- Rear end wall of a vane motor. Datum: its face toward the rotor; angles clockwise seen from the rear, from the dowel.
- Rotor, 23 mm, turns 0.04 away at 22,000 rpm. Its four vanes, 90° apart, must lift from any stop; the space under them opens at the rotor's end from radius 6.5 out.
- Bearing 6 × 19 × 6, held tight, outer ring at 2 mm; an 8.5 mm spacer turns through the wall. A port plate bears at 8.1.
- Socket 34.03.
- Supply at 6.3 bar enters behind at radius 13, 42°, for cylinder pockets at radius 13.5, 22° to 62°.
- Exhaust passes between 205° and 322°, outside a 15 mm radius about a point 1.94 off the axis toward 180°.
- 3 mm vent: radius 14.3, 343°. Dowel 2.5 mm, held here: radius 14.3.
- 400 a year.

The distance from running face to bearing places the rotor, so it is the size I guard. Rim and bearing seat are turned in one chucking and the air ways milled. Last, the plate lies with the seat's floor on a gauged plug while the running face is ground, to 2 ±0.01 mm.

Phosphor bronze suits a face that rotor and vanes may touch. The seat is 18.99 mm, a press fit. A shallow relief of 15 mm diameter in its floor keeps the bearing's inner ring free.

A 4 mm wide curved window lets the supply through, and a cut in the rim passes the exhaust. To lift the vanes, a groove 0.8 mm deep at radius 7.2 runs from 65° to 160°. That is 95°, more than the vanes' spacing, so one is always over it. A narrow slanting slot feeds it from the window. Where groove and relief overlap, 0.8 mm of web remains.

CAD program (build123d, mm):

```python
"""Rear plate."""

import math
from build123d import *

EDGE = 0.3  # broken edge
SLIP = 0.03  # play of a located piece
PRESS = 0.02  # of a ground pin in a reamed hole
SEAT_FIT = 0.01  # a bearing seat is so much over size where its ring slides (H7), and under where it is pressed (M7)
REAR_BEARING = (6, 19, 6)  # 626 with shields, a push fit (h6) on its journal
ROTOR_D = 23
SEALING_GAP = 2 * SLIP  # outlasts the play of plates and cylinder
CYLINDER_D = 34
CYLINDER_BORE = 27
ECCENTRICITY = (CYLINDER_BORE - ROTOR_D) / 2 - SEALING_GAP
FEED_POCKET = (13.5, 22, 62)
JET_R = 13
VENT_D = 3
VENT_R = 14.3
VENT_ANGLE = 343
FEED_WINDOW_W = 4
CHANNEL_R, CHANNEL_W, CHANNEL_FROM, CHANNEL_TO = 15, 10, 205, 322  # leads spent air to the rear
PLATE_WEB, PLATE_RELIEF_DEPTH, SPACER_PLAY = 2, 0.4, 0.2
REAR_SPACER_D, REAR_RELIEF_D, REAR_BEARING_SUNK = 8.5, 15, 0.1
LIFT_GROOVE, LIFT_GROOVE_W, LIFT_GROOVE_DEPTH = (7.2, 65, 160), 2, 0.8  # feeds air under a vane until the next has passed the feed pockets
LIFT_FEED_W, LIFT_FEED_ANGLE = 1.5, 30  # leaves the window there and runs aslant, so that a vane's end always rests on the plate
REAR_DOWEL = (2.5, 18, 14.3, 4.5)  # diameter, length, radius, length in the cylinder; pressed into the rear plate
REAR_PLATE_L = PLATE_WEB + REAR_BEARING[2] + REAR_BEARING_SUNK
FEED_WINDOW = (JET_R, *FEED_POCKET[1:])
BORE_CENTRE = (-ECCENTRICITY, 0)


def tan(degrees):
    return math.tan(math.radians(degrees))


def polar(r, clock, centre=(0, 0)):
    return (centre[0] + r * math.cos(math.radians(clock)), centre[1] - r * math.sin(math.radians(clock)))


def chamfered(corners):
    """The closed contour as (diameter, z), with its chamfers cut."""
    points = []
    for k, (d, z, *size) in enumerate(corners):
        if not size:
            points.append((d, z))
            continue
        for other in (corners[k - 1], corners[(k + 1) % len(corners)]):
            share = size[0] / math.hypot((other[0] - d) / 2, other[1] - z)
            points.append((d + (other[0] - d) * share, z + (other[1] - z) * share))
    return points


def half_section(outside, inside=None):
    """The face to revolve between two contours, both from front to rear."""
    inside = inside or [(0, outside[0][1]), (0, outside[-1][1])]
    with BuildSketch(Plane.XZ) as section:
        Polygon(*[(d / 2, z) for d, z in chamfered(inside + outside[::-1])], align=None)
    return section.sketch


def plain(d, length, edge=0):
    """Contour of a plain round or bore."""
    return [(d, 0, edge), (d, length, edge)] if edge else [(d, 0), (d, length)]


def kidney(r, start, end, width, z, centre=(0, 0)):
    """A curved slot between two clock angles."""
    with BuildSketch(Plane.XY.offset(z)) as section:
        with BuildLine(mode=Mode.PRIVATE) as path:
            ThreePointArc(*[polar(r, clock, centre) for clock in (start, (start + end) / 2, end)])
        SlotArc(path.wire(), width)
    return section.sketch


def straight_slot(ends, width, z):
    """A slot between two centres."""
    with BuildSketch(Plane.XY.offset(z)) as section:
        SlotCenterPoint((Vector(ends[0]) + Vector(ends[1])) / 2, ends[1], width)
    return section.sketch


def channel(z):
    """The exhaust channel, whose floor follows the cylinder's bore."""
    return kidney(CHANNEL_R + CHANNEL_W / 2, CHANNEL_FROM, CHANNEL_TO, CHANNEL_W, z, BORE_CENTRE)


def lead_in(d, size=EDGE, angle=90):
    """The countersink at the mouth of a hole, down from z = 0."""
    with BuildPart() as cone:
        revolve(half_section([(d, -size / tan(angle / 2)), (d + 2 * size, 0)]), Axis.Z)
    return cone.part


VENT = polar(VENT_R, VENT_ANGLE)
REAR_SEAT_D = REAR_BEARING[1] - SEAT_FIT
REAR_PLATE = (plain(CYLINDER_D, REAR_PLATE_L, EDGE), [
    (REAR_SPACER_D + SPACER_PLAY, 0), (REAR_SPACER_D + SPACER_PLAY, PLATE_WEB - PLATE_RELIEF_DEPTH), (REAR_RELIEF_D, PLATE_WEB - PLATE_RELIEF_DEPTH),
    (REAR_RELIEF_D, PLATE_WEB), (REAR_SEAT_D, PLATE_WEB), (REAR_SEAT_D, REAR_PLATE_L, EDGE)])
LIFT_FEED = (polar(*LIFT_GROOVE[:2]), polar(JET_R, LIFT_FEED_ANGLE))
REAR_DOWEL_HOLE_D = REAR_DOWEL[0] - PRESS

with BuildPart() as plate:
    revolve(half_section(*REAR_PLATE), Axis.Z)
    extrude(kidney(*FEED_WINDOW, FEED_WINDOW_W, 0), REAR_PLATE_L, dir=(0, 0, 1), mode=Mode.SUBTRACT)
    extrude(channel(0), REAR_PLATE_L, dir=(0, 0, 1), mode=Mode.SUBTRACT)
    for outline in (kidney(*LIFT_GROOVE, LIFT_GROOVE_W, 0), straight_slot(LIFT_FEED, LIFT_FEED_W, 0)):
        extrude(outline, LIFT_GROOVE_DEPTH, dir=(0, 0, 1), mode=Mode.SUBTRACT)
    with Locations(VENT):
        Hole(VENT_D / 2)
    with Locations(Location((REAR_DOWEL[2], 0, 0), (180, 0, 0))):
        Hole(REAR_DOWEL_HOLE_D / 2)
        add(lead_in(REAR_DOWEL_HOLE_D), mode=Mode.SUBTRACT)

result = plate.part
```
